- Purpose: the moving half of a hand-folded joint on a drone's rotor arm, which swings 90° down.
- Datum: x outward from the fold pin, heights from the arm's axis, mm.
- Hub fork: slot 22 wide, roof 12 above the axis, end wall at x = −11, nose ending at x = 46.
- Pin: 6 diameter, across the slot, 4 below the axis, in two bushes 8 outside and 10 long.
- Lock sleeve: M36 × 2, its thread at x = 50 to 74 when shut and 66 to 90 when open.
- Arm tube: 30 outside, from x = 53 outward; M3 cross bolt at x = 92.75.
- Two 4 mm leads and one of 2.4 pass over the pin into the tube.
- Bought inserts: a drag plug for a 6 mm hole, rubbing both fork cheeks; two thread-locking pellets for 4 mm holes.
- Load: 117 N upward at x = 440; a dropped arm strikes the fork's end with about 110 N m.
- 360 a year, outdoors.

Lift turns the tongue upward about its pin, so a flat 12 mm above the axis meets the fork's roof and takes the moment there. The flanks are 21.8 mm apart, 0.1 mm clear on each side.

The eye has a 6 mm radius and sits low, which leaves room for the leads above it. They run in a groove 13 mm wide into a 16 mm bore. The groove leaves walls of 4.4 mm, which rise at 25° from the eye to the flat and take the blow of a dropped arm.

Outboard, a 30.1 mm socket takes 45 mm of tube, with bonding room. The thinnest ring is 33 mm over that bore. At x = 88 it carries 117 N × 352 mm = 41 N m, or 38 MPa without the tube's help, which suits 6061.

Thread, socket and bore are round about one axis, so I turn them first, then mill flanks, flat and groove from one zero. Anodising protects the rubbing faces.

The part in CadQuery (millimetres):

```python
"""Arm tongue."""

import math
import cadquery as cq


def sin(degrees):
    return math.sin(math.radians(degrees))


def cos(degrees):
    return math.cos(math.radians(degrees))


def tan(degrees):
    return math.tan(math.radians(degrees))


CLOSE_M3 = 3.2  # ISO 273 fine hole
LEAD_IN = 0.5
PIN_DROP = 4
NOSE_START = 32
FORK_ROOF = 12
TONGUE_D, TONGUE_W, TONGUE_WAY, TONGUE_WAY_END, TONGUE_STEP = 30, 21.8, 16, 13, 22
TONGUE_RAMP, CABLE_GROOVE_W, CABLE_GROOVE_R = 25, 13, 4.5  # the walls beside the groove bear a folded arm's blow on its stop
EYE_R = 6
BUSH_D = 8
BRAKE_X, BRAKE_D = 8.5, 6  # a polyurethane plug that the fork's cheeks squeeze at each end: about 1.5 N m of drag
LOCK_D, LOCK_PITCH, LOCK_TURNS, THREAD_START, THREAD_END = 36, 2, 8, 48, 88  # M36 x 2
TONGUE_END, TONGUE_END_D = 98, 33
PELLET_X, PELLET_D = 70, 4  # nylon plugs that the sleeve's thread bites into over its whole travel
SLEEVE_L = 42
CROSS_BOLT_X = NOSE_START + SLEEVE_L + LOCK_PITCH * LOCK_TURNS + 5.5 / 2  # its head stops the open sleeve
ARM_D = 30
ARM_GRIP = 45
BOND = 0.1


def block(x, y, z):
    return cq.Workplane("XY").box(x[1] - x[0], y[1] - y[0], z[1] - z[0], centered=False).translate((x[0], y[0], z[0]))


TONGUE_THREAD = [(TONGUE_END, TONGUE_END_D / 2), (THREAD_END, TONGUE_END_D / 2), (THREAD_END - 1.5, LOCK_D / 2), (THREAD_START + 1.5, LOCK_D / 2)]
TONGUE_SOCKET = [(TONGUE_END, (ARM_D + BOND) / 2 + LEAD_IN), (TONGUE_END - LEAD_IN, (ARM_D + BOND) / 2), (TONGUE_END - ARM_GRIP, (ARM_D + BOND) / 2)]


def tongue_side():
    """The eye lies low, so that the cables pass over it; the flat behind the ramp bears on the fork's roof."""
    chin = (-EYE_R * sin(35), -PIN_DROP - EYE_R * cos(35))
    brow = (-EYE_R * sin(TONGUE_RAMP), EYE_R * cos(TONGUE_RAMP) - PIN_DROP)
    low = -LOCK_D / 2 - 2
    return (
        cq.Workplane("XZ")
        .moveTo(*brow)
        .threePointArc((-EYE_R, -PIN_DROP), chin)
        .lineTo(chin[0] + (chin[1] - low) / tan(35), low)
        .lineTo(TONGUE_END, low)
        .lineTo(TONGUE_END, -low)
        .lineTo(brow[0] - (brow[1] + low) / tan(TONGUE_RAMP), -low)
        .close()
        .extrude(LOCK_D, both=True)
    )


def cable_groove():
    """Seen along the arm; it leads the cables from the top of the eye into the tongue's bore."""
    return (
        cq.Workplane("XY")
        .box(2 * TONGUE_STEP, CABLE_GROOVE_W, TONGUE_D, centered=(True, True, False))
        .edges("|X")
        .fillet(CABLE_GROOVE_R)
        .translate((0, 0, EYE_R - PIN_DROP))
    )


shank = [(THREAD_START, LOCK_D / 2 - 1.5), (THREAD_START, TONGUE_D / 2), (-EYE_R - 1, TONGUE_D / 2), (-EYE_R - 1, 0)]
way = [(TONGUE_WAY_END, 0), (TONGUE_WAY_END, TONGUE_WAY / 2), (TONGUE_END - ARM_GRIP, TONGUE_WAY / 2)]
part = (
    cq.Workplane("XY")
    .polyline(TONGUE_THREAD + shank + way + TONGUE_SOCKET[::-1])
    .close()
    .revolve(360, (0, 0, 0), (1, 0, 0))
    .intersect(tongue_side())
    .cut(cable_groove())
    .cut(block((-LOCK_D, THREAD_START), (-LOCK_D, LOCK_D), (FORK_ROOF, LOCK_D)))
)
for flank in ((TONGUE_W / 2, LOCK_D), (-LOCK_D, -TONGUE_W / 2)):
    part = part.cut(block((-LOCK_D, THREAD_START), flank, (-LOCK_D, LOCK_D)))

cross_holes = (
    cq.Workplane("XZ")
    .moveTo(0, -PIN_DROP).circle(BUSH_D / 2)
    .moveTo(BRAKE_X, -PIN_DROP).circle(BRAKE_D / 2)
    .moveTo(PELLET_X, 0).circle(PELLET_D / 2)
    .moveTo(CROSS_BOLT_X, 0).circle(CLOSE_M3 / 2)
    .extrude(LOCK_D, both=True)
)

result = part.cut(cross_holes)
```
